- Job: the ring by which the user opens and closes a lens iris; it carries the f-scale.
- Datum: the fixed shoulder behind it, z = 0, forward positive; angles clockwise seen from the camera.
- Runs on a cell of 40.94 mm, on lands from z = 0 to 8.1 and from 28.1 on.
- Drive screw: 2.5 mm across, at z = 5.1, 90°, reaching radius 21.75. The ring must slide onto it from the front.
- Fixed sleeve: 43.8 mm bore to z = 21.45. Preset ring: 43.7 mm bore, z = 23.25 to 26.45. A 1.5 x 6 mm lock pin must enter it by 1.15 mm at radius 23.7, 0°.
- Fixed collar, 51 mm across, at z = 32.1. Between them a wave washer, 41.3 x 44.3 mm, 0.8 mm high. A 2 x 6 mm stop pin enters the collar's slot at radius 23.5, 142°.
- Turns for f/4 to f/22: 0, 25.5, 46, 59.5, 69.5, 75.5°; index at 56.5°.
- Twist 2 N m; 10,000 a year.

The ring has to reach from the collar back to the drive screw under two other rings, so it is a thin hub with a grip at its front. The hub is 43.6 mm outside and 41 mm inside, a 1.3 mm wall, and runs on the cell with 0.06 mm of play on diameter. A slot 2.6 mm wide, open at the rear, slides over the drive screw.

The grip is 52.4 mm across and 5.5 mm wide, proud of the collar. Two opposite patches of 13 serrations suit thumb and finger. Six vee lines across it mark the stops.

A recess 0.7 mm deep in the front face holds the washer and leaves 0.1 mm between the rim and the collar. Both pin holes are drilled from its floor: the lock pin's goes right through, the stop pin's is blind, 3.8 mm deep. The hard twist passes from grip to pin and never enters the hub.

It is turned from 6061-T6 aluminium, milled and polished.

CAD program (FreeCAD, mm):

```python
"""Iris ring. The shoulder that the brief calls z = 0 lies here at z = 44.9 (SLEEVE_SEAT_FRONT); forward is positive in both."""

from math import asin, atan2, cos, degrees, radians, sin, sqrt
import FreeCAD as App
import Part
from FreeCAD import Vector

SLIDE = 0.1
SMALL_EDGE = 0.2
PIN_D = 2
LOCK_D = 1.5
PIN_L = 6
INDEX = 56.5  # angle of the focus and aperture index
TICK_DEPTH = 0.2
SERRATION_PITCH = 1
CELL_D = 41
SLEEVE_SEAT_FRONT = 44.9
WAIST_D = 40.5
F_NUMBERS = (4, 5.6, 8, 11, 16, 22)
BLADE_W = 5.5
BLADE_SPAN = 142
OPEN_D = 21
IRIS_BORE = 34
IRIS_FLOOR = 45.3
SEAT_T = 2
CHAMBER_H = 0.9
CONTROL_T = 3.6
DRIVE_ANGLE = 90
DRIVE_D = 2.5
PIVOT_R = (OPEN_D + BLADE_W) / 2
CONTROL_REAR = IRIS_FLOOR + SEAT_T + CHAMBER_H
DRIVE_Z, DRIVE_SLOT_W = CONTROL_REAR + CONTROL_T / 2, DRIVE_D + 0.1
COLLAR_REAR = 77
IRIS_GRIP_D, IRIS_GRIP_W, IRIS_GRIP_FRONT = 52.4, 5.5, COLLAR_REAR - 0.1
IRIS_GRIP_REAR = IRIS_GRIP_FRONT - IRIS_GRIP_W
GRIP_ANGLES, GRIP_SERRATIONS, GRIP_DEPTH = (DRIVE_ANGLE, DRIVE_ANGLE + 180), 13, 0.4
IRIS_HUB_D, FORK_END, RECESS_D = 43.7, DRIVE_Z + 0.5, 50
IRIS_PIN_R, IRIS_PIN_OUT = 23.5, 2.2  # its stop pin runs in a slot of the collar, from f/4 to f/22
WAVE_H = 0.8
RECESS_FLOOR = COLLAR_REAR - WAVE_H
PRESET_R = 23.7
LOCK_ANGLE = 0
LIMIT_ANGLE = 142


def iris_turn(f_number):
    """How far the iris ring turns from full opening to this f-number, to half a degree."""
    swing = 2 * asin(OPEN_D * (1 - F_NUMBERS[0] / f_number) / 4 / PIVOT_R)
    chord, lean = 2 * sin(radians(BLADE_SPAN / 2)), radians(90 - BLADE_SPAN / 2) - swing
    return round(2 * (degrees(atan2(chord * sin(lean), 1 - chord * cos(lean))) % 360 - BLADE_SPAN)) / 2


def polar(r, angle):
    return r * cos(radians(angle)), r * sin(radians(angle))


def across(count):
    """The places of so many serrations across their patch."""
    return [SERRATION_PITCH * (k - (count - 1) / 2) for k in range(count)]


CELL_WALL = (CELL_D - IRIS_BORE) / 2
IRIS_TICKS = [INDEX - iris_turn(n) for n in F_NUMBERS]
GRIP_ROOTS = [(sqrt((IRIS_GRIP_D / 2 - GRIP_DEPTH) ** 2 - y**2), y) for y in across(GRIP_SERRATIONS)]

ORIGIN, AXIS = Vector(0, 0, 0), Vector(0, 0, 1)

# serrated for thumb and finger; a fork in the hub takes the drive screw
profile = [
    Vector(0, r, z)
    for r, z in [
        (CELL_D / 2, SLEEVE_SEAT_FRONT),
        ((IRIS_HUB_D - SLIDE) / 2, SLEEVE_SEAT_FRONT),
        ((IRIS_HUB_D - SLIDE) / 2, IRIS_GRIP_REAR),
        (IRIS_GRIP_D / 2, IRIS_GRIP_REAR),
        (IRIS_GRIP_D / 2, IRIS_GRIP_FRONT),
        (RECESS_D / 2, IRIS_GRIP_FRONT),
        (RECESS_D / 2, RECESS_FLOOR),
        (CELL_D / 2, RECESS_FLOOR),
    ]
]
ring = Part.Face(Part.makePolygon(profile + profile[:1])).revolve(ORIGIN, AXIS, 360)
circles = [e for e in ring.Edges if isinstance(e.Curve, Part.Circle)]
rims = [
    e
    for e in circles
    if abs(e.Curve.Center.z - SLEEVE_SEAT_FRONT) < 1e-6 or abs(e.Curve.Radius - IRIS_GRIP_D / 2) < 1e-6
]
ring = ring.makeChamfer(SMALL_EDGE, rims)

# vee grooves: the serrations of the grip and the engraved lines
corners = [Vector(x, y, IRIS_GRIP_REAR) for x, y in [(0, 0), (2, -2), (2, 2), (0, 0)]]
vee = Part.Face(Part.makePolygon(corners)).extrude(Vector(0, 0, IRIS_GRIP_W))
grooves = [(x, y, angle) for angle in GRIP_ANGLES for x, y in GRIP_ROOTS]
grooves += [(IRIS_GRIP_D / 2 - TICK_DEPTH, 0, angle) for angle in IRIS_TICKS]
for x, y, angle in grooves:
    ring = ring.cut(vee.translated(Vector(x, y, 0)).rotated(ORIGIN, AXIS, angle))

# a slot that comes from the rear, with the centre of its round end at FORK_END
x, y, rear = WAIST_D / 2, DRIVE_SLOT_W / 2, FORK_END - 4 * DRIVE_SLOT_W
round_end = Part.Arc(Vector(x, -y, FORK_END), Vector(x, 0, FORK_END + y), Vector(x, y, FORK_END)).toShape()
sides = Part.makePolygon([
    Vector(x, y, FORK_END),
    Vector(x, y, rear),
    Vector(x, -y, rear),
    Vector(x, -y, FORK_END),
])
fork = Part.Face(Part.Wire([round_end] + sides.Edges)).extrude(Vector(CELL_WALL, 0, 0))
ring = ring.cut(fork.rotated(ORIGIN, AXIS, DRIVE_ANGLE))

for d, depth, place in [
    (LOCK_D, IRIS_GRIP_W, polar(PRESET_R, LOCK_ANGLE)),
    (PIN_D, PIN_L - IRIS_PIN_OUT, polar(IRIS_PIN_R, LIMIT_ANGLE)),
]:
    ring = ring.cut(Part.makeCylinder(d / 2, depth, Vector(*place, RECESS_FLOOR), Vector(0, 0, -1)))

result = ring.removeSplitter()
Part.show(result)
```
